- Closes the front of a small 400 V contactor; a 12 mm test finger must not reach live parts.
- Datum: centre of the front face; x right, z up, y back.
- Housing front: a seat 45 x 47.2 mm. Its side recesses have rear-facing ledges at y 12.3, z ±3.0 to ±4.8, reaching in from x ±21.3. At z ±8.45 to ±12.7 the side walls, outside x ±21.15, rise past the seat's floor at y 1 to y 0.65.
- Ten terminal screws: x -17.4, -8.7, 0 and 8.7 at z ±16.7; x 17.4 at z ±17.5. Heads are 6 mm across and 2 high, edges rounded 1.7, undersides at y 12.05. Stop each after 5 mm of backing out, with driver access.
- Wires up to 2.6 mm thick enter above and below, over a deck lip at y 13.4 (13.0 in the two bays at x 17.4), in bays 7.5 mm wide.
- Indicator: 1 mm thick, 5.2 high, moving between x 8.7 and 4.7; its stem starts at y 4.
- Label: 17.2 x 8 mm, centred at x -11.7, with end legs catching at y 6.
- Add-on block: its hook enters a socket in the housing through a 3.5 x 3.4 mm opening at x -17.5, z 7.5.
- 300,000 a year.

The cover is a finger guard, a screw stop and a label holder, so I mould it in one piece. Unfilled flame-retardant PA6 lets the side tongues flex. Four inward barbs overlap the housing ledges by about 0.5 mm; two mould slides free them.

The plate is 1 mm thick. Ten tubes run back to y 5.8, and their bores narrow to 5.5 mm. A 6 mm head with a 1.7 mm edge radius meets that rim after about 5 mm, while the driver still passes.

Skirts reach y 7.6 over the wire entries. They leave 5.8 mm to the deck lip (5.4 mm in the two bays at x 17.4), or 0.6 mm less at a small nib in the middle, enough for the wire and less than half the finger's 12 mm. The window is 10.4 x 6.1 mm at the front and narrows to 7.6 mm in width, which still shows both indicator positions. It ends at y 3.6, 0.4 mm clear of the moving stem.

The label lies in a 0.9 mm recess with a notch for prying. Ten small openings also pierce the plate, one of them for the add-on block's hook.

CAD program (CadQuery, mm):

```python
"""Front cover."""

import math
import cadquery as cq

WIDTH = 45
WALL, DRAFT, PLAY = 1.2, 0.5, 0.2
HALF = WIDTH / 2
INNER, OUT = HALF - WALL, HALF + 1
PITCH = 8.7
POLES = [PITCH * i for i in (-2, -1, 0, 1)]
COIL_BAY = 2 * PITCH
BAYS = POLES + [COIL_BAY]
SCREW_Z, COIL_SCREW_Z = 16.7, 17.5
DECK = (14, 15.2)
LUG_Y = 0.65
LUG_Z = 12.7
COVER_T, COVER_Z = 1, 23.5
TUBE_D, TUBE_END, BORE, COIL_BORE = 7.3, 5.8, 5.6, 5.9
SKIRT_END, BRACE = 7.6, ((15, INNER), (6.2, 7.2), (COVER_T, 4))
TONGUE = [(16.6, 10.4, 21.1), (10, 16.5, 21.45)]  # height, end and inner face of its two steps
BARB_X, BARB_Y, BARB_Z, BARB_ROOT = 20.85, 12.4, (3.2, 4.6), 8.4
WINDOW_X, WINDOW_H, WINDOW_END, FUNNEL_X, FUNNEL_Y = (1.9, 12.3), 6.1, 3.6, 1.4, 3
TAG_X, TAG_H, TAG_BACK, PRY_H = (-20.3, -3.1), 8, 0.9, 6
TAG_CATCH = 6
TAG_LEG = 3
OPENINGS = [(-17.5, 7.5, 3.5, 3.4), (-0.2, 7.3, 3.6, 2.8), (PITCH, 7.6, 3.6, 3.6),  # x, z, width, height
            (-PITCH, -8.4, 2.4, 3.2), (-1.4, -7.9, 3.4, 2.3), (8.5, -8.4, 2.4, 3.2),
            *[(18.9, s * 11.4, 2, 2.5) for s in (1, -1)], *[(19.1, s * 5.2, 3.8, 2) for s in (1, -1)]]


def about(size, middle=0):
    return middle - size / 2, middle + size / 2


def flip(pair):
    return -pair[1], -pair[0]


def sides(axis, mirror):
    return (1, -1) if axis in mirror else (1,)


def lean(length):
    return length * math.tan(math.radians(DRAFT))


def block(x, z, y, at=(0,), mirror="", draft=DRAFT):
    """A drafted block or pocket over x and z, from its root y[0] to its tip y[1]; repeated at each x of `at` and mirrored in x or z."""
    way = 1 if y[1] > y[0] else -1
    points = [(a + i * sum(x) / 2, -way * k * sum(z) / 2) for a in at for i in sides("x", mirror) for k in sides("z", mirror)]
    return (
        cq.Workplane(cq.Plane(origin=(0, y[0], 0), xDir=(1, 0, 0), normal=(0, way, 0)))
        .pushPoints(points)
        .rect(x[1] - x[0], z[1] - z[0])
        .extrude(abs(y[1] - y[0]), taper=draft)
    )


def top_profile(points, z):
    """An outline of (x, y) points, extruded over z."""
    return cq.Workplane("XY", origin=(0, 0, z[0])).polyline(points).close().extrude(z[1] - z[0])


def cone(x, z, root_radius, tip_radius):
    """A cone from the front face to the end of a screwdriver well."""
    return cq.Workplane(obj=cq.Solid.makeCone(root_radius, tip_radius, TUBE_END, cq.Vector(x, 0, z), cq.Vector(0, 1, 0)))


wells = [(x, s * SCREW_Z, BORE) for x in POLES for s in (1, -1)] + [(COIL_BAY, s * COIL_SCREW_Z, COIL_BORE) for s in (1, -1)]

cover = (
    cq.Workplane("XZ", origin=(0, COVER_T, 0))
    .rect(WIDTH, 2 * COVER_Z)
    .extrude(COVER_T)
    .edges("|Y")
    .fillet(0.5)
)
cover = cover.cut(block((INNER - 0.15, OUT), (TONGUE[0][0] / 2, LUG_Z + 0.1), (COVER_T, LUG_Y), mirror="xz", draft=0))

# Finger guards over the wire entries
cover = cover.union(block(about(TUBE_D + 0.1), (COVER_Z - 2, COVER_Z), (COVER_T, SKIRT_END), BAYS, "z"))
cover = cover.union(block(about(2), (COVER_Z - 1.9, COVER_Z - 1), (SKIRT_END, SKIRT_END + 0.6), BAYS, "z"))
for s in (1, -1):
    slope = [(COVER_T, s * COVER_Z), (SKIRT_END + 1, s * (COVER_Z - 1.2)), (SKIRT_END + 1, s * COVER_Z)]
    cover = cover.cut(cq.Workplane("YZ").polyline(slope).close().extrude(OUT, both=True))

# Side tongues, whose barbs catch behind the ledges in the housing's side recesses
for height, end, inside in TONGUE:
    cover = cover.union(block((inside, HALF), about(height), (COVER_T, end), mirror="x"))
for s in (1, -1):
    for z in (BARB_Z, flip(BARB_Z)):
        root = s * (TONGUE[1][2] + PLAY)
        cover = cover.union(
            top_profile([(root, BARB_Y), (s * BARB_X, BARB_Y), (s * BARB_X, BARB_Y + 0.2), (root, DECK[0])], z)
        )
cover = cover.union(block((BARB_X - 0.1, INNER), about(1.6, sum(BARB_Z) / 2), (COVER_T, BARB_ROOT), mirror="xz"))
cover = cover.union(block(*BRACE, mirror="z"))

# Indicator window
cover = cover.union(block((WINDOW_X[0] - 0.2, WINDOW_X[1] + 0.2), about(WINDOW_H + 2), (COVER_T, WINDOW_END)))
left, right = WINDOW_X[0] + FUNNEL_X, WINDOW_X[1] - FUNNEL_X
cover = cover.cut(
    top_profile(
        [(WINDOW_X[0], 0), (left, FUNNEL_Y), (left, WINDOW_END), (right, WINDOW_END), (right, FUNNEL_Y), (WINDOW_X[1], 0)],
        about(WINDOW_H),
    )
)

# Recess for the tag, with a notch to pry it out and slots for its legs
cover = cover.union(block((-INNER, TAG_X[1] + 2.2), about(TAG_H + 2), (COVER_T, 2 * COVER_T)))
for x in ((-INNER, TAG_X[0]), (TAG_X[1], TAG_X[1] + 1.1)):
    cover = cover.union(block(x, about(TAG_LEG + 1), (2 * COVER_T, TAG_CATCH)))
cover = cover.cut(block((TAG_X[0] - 0.1, TAG_X[1] + 0.1), about(TAG_H + PLAY), (0, TAG_BACK)))
cover = cover.cut(block((TAG_X[1], TAG_X[1] + WALL), about(PRY_H), (0, TAG_BACK)))
for x in ((TAG_X[0] - 0.1, TAG_X[0] + 1.4), (TAG_X[1] - 1.4, TAG_X[1] + 0.1)):
    cover = cover.cut(block(x, about(TAG_LEG + 0.4), (TAG_CATCH, 0)))

# Screwdriver wells; the end of each catches its screw's head as the thread runs out of the seat
cover = cover.union(block(about(5, COIL_BAY), (COIL_SCREW_Z, COVER_Z - 1.5), (COVER_T, TUBE_END), mirror="z"))
for x, z, bore in wells:
    cover = cover.union(cone(x, z, TUBE_D / 2 + lean(TUBE_END), TUBE_D / 2))
    cover = cover.cut(cone(x, z, bore / 2, BORE / 2 - lean(TUBE_END)))
for x, z, width, height in OPENINGS:
    cover = cover.cut(block(about(width, x), about(height, z), (0, COVER_T), draft=0))

result = cover
```
